This is the right half of a drone's centre wing, from which the fuselage pod hangs. Measure from the leading edge at the aircraft's middle: x outboard, y aft, z up. The wing has a constant 13% thick section of 200 mm chord at 5 degrees incidence. It butts on its twin at x 0 and on a boom fitting at x 270. A 12 mm spar tube passes at y 60, z 1, and a 4 mm one at y 145, z -9.5. Two M4 bolts come up from the pod at x 14, y 25 and y 112, with their seats at z -23. Motor and servo leads rise from the pod near x 15, y 86 and run outboard. A hard touchdown pulls the front bolt down with about 115 N and presses the rear seat up. It works outdoors in sun, every gram counts, and five are needed a year.

The bolts' loads must reach two spars through a very light shell. I print it in ASA, standing on its root rib, so that the skin and webs are upright walls of 0.5 mm and the rib's layers lie in the plane of its load.

That rib is 2.16 mm thick from y 14 to y 150. It works as a beam from the pads to both spars. Each pad is 11 mm wide, holds an M4 insert, and runs out in a ramp. Over each pad the web thickens to a 2.4 mm gusset up to the upper skin, thinning out by x 50, so the load does not stop at a sharp edge. A 1 mm doubler stiffens the lower skin between the pads.

The leads enter between the pads, by a rounded port 20 mm wide that starts 5 mm outboard and leaves the beam whole. The spar bores are 0.2 mm over their tubes for glue.

The model, in FreeCAD:

```python
"""Centre wing right. The left half is drawn, with x outboard, and mirrored at the end: the finished part runs from x 0 to -270."""

import math
import FreeCAD as App
import Part
from FreeCAD import Vector

PLAY = 0.2  # printed bores and sockets over what is bonded in them
RIB = 0.9
M4_INSERT = 5
STATIONS = (0, 1.25, 2.5, 5, 10, 20, 30, 40, 50, 60, 70, 80, 90, 95, 100)
MH114 = ((0, 1.6, 2.3, 3.4, 5.0, 7.0, 8.0, 8.2, 7.6, 6.6, 5.2, 3.6, 1.8, 0.9, 0),
         (0, -1.7, -2.3, -3.2, -4.2, -4.9, -4.8, -4.2, -3.4, -2.5, -1.6, -0.9, -0.4, -0.2, 0))  # underside
TRAILING_EDGE = 0.8  # blunt
UPPER, LOWER = 0, 1
BOOM_X = 285
BOOM = 30
CENTRE_SPAN = BOOM_X + BOOM // 2
CHORD, INCIDENCE = 200, 5
SPAR_AT = (60, 1)  # 30% of the chord
SPAR_D = 12
WING_SKIN = 0.5
NOSE_WEB = 13
MID_WEB = 55
REAR_SPAR_AT = (145, -9.5)
REAR_SPAR_D = 4
BOLT_X, BOLT_YS, PAD_Z, PAD_W, PAD_H, PAD_RAMP = 14, (25, 112), -23, 11, 13, 10  # the wing's bolts
BEAM_T, BEAM_YS, GUSSET_T, GUSSET_REACH = 2.16, (14, 150), 2.4, 50  # the root rib is a beam that carries the pod's pads to both spars
DOUBLER_T, DOUBLER_REACH, LEAD_PORT, LEAD_PORT_AT = 1, 60, 20, (15, 86)  # on the lower skin from pad to pad, with the leads' way through it
FAR = 2000  # for cuts through everything


def block(xs, ys, zs):
    """A box between limits."""
    return Part.makeBox(xs[1] - xs[0], ys[1] - ys[0], zs[1] - zs[0], Vector(xs[0], ys[0], zs[0]))


def peg(at, way, d, length):
    """A cylinder from a point along a direction."""
    return Part.makeCylinder(d / 2, length, at, way)


def prism(points, way):
    """A closed outline, extruded."""
    return Part.Face(Part.makePolygon(points + points[:1])).extrude(way)


def surface(percent, side):
    k = next((i for i, station in enumerate(STATIONS) if station > percent), len(STATIONS) - 1)
    low, high = MH114[side][k - 1:k + 1]
    ordinate = low + (high - low) * (percent - STATIONS[k - 1]) / (STATIONS[k] - STATIONS[k - 1])
    height = (ordinate * CHORD + (0.5 - side) * TRAILING_EDGE * percent) / 100
    return App.Rotation(Vector(1, 0, 0), -INCIDENCE).multVec(Vector(0, percent * CHORD / 100, height))


def camber(percent):
    return (surface(percent, UPPER) + surface(percent, LOWER)) * 0.5


def aerofoil(x, wall=0):
    """The section at x, or its inside behind a wall."""
    ring = [(p, UPPER) for p in STATIONS[::-1]] + [(p, LOWER) for p in STATIONS[1:]]
    points = [surface(percent, side) for percent, side in ring]
    points[0].y = points[-1].y  # the trailing edge is upright
    knots = [math.sqrt(percent) * (side - 0.5) for percent, side in ring]
    if wall:
        points = [b + Vector(1, 0, 0).cross((c - a).normalize()) * wall for a, b, c in zip(points, points[1:], points[2:])]
        knots = knots[1:-1]
    points = [p + Vector(x, 0, 0) for p in points]
    curve = Part.BSplineCurve()
    curve.interpolate(Points=points, Parameters=knots)
    return Part.Wire([curve.toShape(), Part.LineSegment(points[-1], points[0]).toShape()])


def skin(x0, x1, wall=0):
    return Part.makeLoft([aerofoil(x0, wall), aerofoil(x1, wall)], True, True)


def web(y):
    """An upright wall along the span."""
    t = WING_SKIN / 2
    return block((-20, CENTRE_SPAN + 20), (y - t, y + t), (-60, 60))


def lead_port():
    """Round, with a blunt gable that prints unsupported."""
    r = LEAD_PORT / 2
    shift, small = r / 2, 0.65 * r
    a = math.acos((r - small) / shift)  # where the gable's flanks touch both circles

    def rim(dx, radius, angle):
        return Vector(LEAD_PORT_AT[0] + dx + radius * math.cos(angle), LEAD_PORT_AT[1] + radius * math.sin(angle), PAD_Z)

    port = Part.Wire([
        Part.Arc(rim(0, r, a), rim(0, r, math.pi), rim(0, r, -a)).toShape(),
        Part.LineSegment(rim(0, r, -a), rim(shift, small, -a)).toShape(),
        Part.Arc(rim(shift, small, -a), rim(shift, small, 0), rim(shift, small, a)).toShape(),
        Part.LineSegment(rim(shift, small, a), rim(0, r, a)).toShape(),
    ])
    return Part.Face(port).extrude(Vector(0, 0, -PAD_Z - SPAR_D / 2))


def make_centre_wing_left():
    """From the centre seam to the boom. The pod's bolts go into two pads, which hang on a thick root rib and on gussets up to the upper skin."""
    end, reach = BOOM_X - BOOM / 2, BOLT_X + PAD_W / 2
    spar, rear, outboard = Vector(-20, *SPAR_AT), Vector(-1, *REAR_SPAR_AT), Vector(1, 0, 0)

    doubler = block((0, DOUBLER_REACH), (BEAM_YS[0], camber(MID_WEB).y), (PAD_Z, 0))
    doubler = doubler.cut(skin(-1, end, WING_SKIN).translated(Vector(0, 0, DOUBLER_T)))

    # The room inside, parted by the webs and by the sleeves round the spars
    room = skin(RIB, end + 1, WING_SKIN)
    for y in (SPAR_AT[0], camber(NOSE_WEB).y, camber(MID_WEB).y):
        room = room.cut(web(y))
    room = room.cut(peg(spar, outboard, SPAR_D + PLAY + 2 * WING_SKIN, FAR + 20))
    room = room.cut(block((-1, FAR), (rear.y - WING_SKIN / 2, rear.y + WING_SKIN / 2), (-50, 50)))
    room = room.cut(peg(rear, outboard, REAR_SPAR_D + PLAY + 2 * WING_SKIN, FAR))
    room = room.cut(block((0, BEAM_T), BEAM_YS, (-50, 50)))
    room = room.cut(doubler)
    for percent in (NOSE_WEB, MID_WEB):  # over each pad the web is a gusset, which thins out along the span
        y, t = camber(percent).y, GUSSET_T / 2
        corners = ((0, y - t), (reach, y - t), (GUSSET_REACH, y), (reach, y + t), (0, y + t))
        room = room.cut(prism([Vector(px, py, -50) for px, py in corners], Vector(0, 0, 100)))

    wing = skin(0, end).cut(room)
    for y in BOLT_YS:
        corners = ((0, PAD_Z), (reach, PAD_Z), (reach + PAD_RAMP, PAD_Z + PAD_H), (0, PAD_Z + PAD_H))
        pad = prism([Vector(px, y - PAD_W / 2, pz) for px, pz in corners], Vector(0, PAD_W, 0))
        wing = wing.fuse(pad).removeSplitter()
        wing = wing.cut(peg(Vector(BOLT_X, y, PAD_Z), Vector(0, 0, 1), M4_INSERT, 8))
    wing = wing.cut(lead_port())
    wing = wing.cut(peg(spar, outboard, SPAR_D + PLAY, FAR + 20))
    wing = wing.cut(peg(rear, outboard, REAR_SPAR_D + PLAY, FAR))
    return wing.removeSplitter()


part = make_centre_wing_left()

result = part.mirror(Vector(0, 0, 0), Vector(1, 0, 0))
Part.show(result)
```
